The rear end of a battery housing needs a cap that lets its cables out under 1 MPa of water. Ten a year.

Centre everything on the housing's axis. The cap lies on a flange 94 mm across, with four M3 threads evenly spaced on an 85 mm circle, one of them straight above the axis, and a 2 mm face O-ring of 67 mm inner diameter. The flange supports the cap outside 68 mm; its opening is 64 mm.

Four M10 fittings pass through: two power cables, a vent and a blank. Each has a 17 mm hexagon outside, an O-ring of 10.82 x 1.78 mm under it, a 16 mm shank and a 16 mm nut inside, 5 mm high. The plus cable must enter 13.4 mm below the axis, level with its fuse. Nuts are tightened with a spanner before the cap goes on. Salt water.

I turn the cap from 6061-T6 on both faces, drill it on the mill and hard anodise it all over, as no thread needs masking.

The ports sit at 45 degrees on a 19 mm radius, which puts the plus cable 13.4 mm below the axis. Neighbouring nuts are 8 mm apart at the corners, and their outermost corners reach a radius of 28 mm, inside the 32 mm opening.

Each port is a 10.2 mm hole with a seat 15 mm across and 1.35 mm deep, which squeezes the 1.78 mm O-ring by 24% under the hexagon.

Thickness is 6 mm, or 4.65 mm under the seats. As a plate supported at 68 mm, that sees about 54 MPa at the ports. It is bent both ways, so a hole's edge sees a little over twice that, about 117 MPa, against a yield near 240.

The model, in build123d:

```python
"""Battery cap."""

import math
from build123d import *

CLEAR = {2: 2.4, 2.2: 2.5, 2.9: 3.4, 3: 3.4, 4: 4.5, 4.2: 4.5, 5: 5.5, 10: 10.2}
PACK = dict(od=88.9, stock_bore=76.2, bore=76.6, seat=78, length=298, lip=94, cap=6, way=64, ring=72, grooves=(15.5, 22), face_ring=67, circle=85, screws=4,
            spigot=27, recess=68, ledge=50, ledge_screws=28.5)
PORT_SEAT_D = 15
PORT_SEAT_DEPTH = 1.35
UP = (Align.CENTER, Align.CENTER, Align.MIN)
Z = Vector(0, 0, 1)


def polar(r, angle):
    return r * math.cos(math.radians(angle)), r * math.sin(math.radians(angle))


def bolt_circle(series):
    return [polar(series["circle"] / 2, 360 * k / series["screws"]) for k in range(series["screws"])]


PACK_PORTS = [polar(19, 45 + 90 * k) for k in range(4)]


def outline(corners, plane=Plane.XY):
    """A sketch through corners (u, v), or (u, v, radius) where they are rounded."""
    points = [c[:2] for c in corners]
    if sum(a[0] * b[1] - a[1] * b[0] for a, b in zip(points, points[1:] + points[:1])) < 0:
        points.reverse()
    with BuildSketch(plane) as sketch:
        Polygon(*points, align=None)
        for u, v, radius in (c for c in corners if len(c) == 3):
            fillet(sketch.vertices().sort_by_distance((u, v, 0))[0], radius)
    return sketch.sketch


def turn(corners, mode=Mode.ADD):
    """Revolves corners (r, z) about z."""
    revolve(outline(corners, Plane.XZ), Axis.Z, mode=mode)


def bosses(places, along, d, length, mode=Mode.ADD):
    with Locations(*[Plane(p, z_dir=along) for p in places]):
        Cylinder(d / 2, length, align=UP, mode=mode)


def holes(places, along, d, depth):
    bosses(places, along, d, depth, Mode.SUBTRACT)


def on(z, places):
    return [(u, v, z) for u, v in places]


def turned(skin, bore=0):
    """A round piece from its outer profile, with a plain bore."""
    with BuildPart() as part:
        turn([(bore / 2, skin[0][1]), *skin, (bore / 2, skin[-1][1])])
    return part.part


def cap_skin(series):
    r, top = series["lip"] / 2, series["cap"]
    return [(r - 0.6, top), (r, top - 0.6), (r, 0)]


series = PACK
ports = PACK_PORTS

with BuildPart() as part:
    add(turned(cap_skin(series)))
    holes(on(0, bolt_circle(series)), Z, CLEAR[3], series["cap"])
    if ports:
        holes(on(0, ports), Z, CLEAR[10], series["cap"])
        holes(on(series["cap"], ports), -Z, PORT_SEAT_D, PORT_SEAT_DEPTH)

result = part.part
```
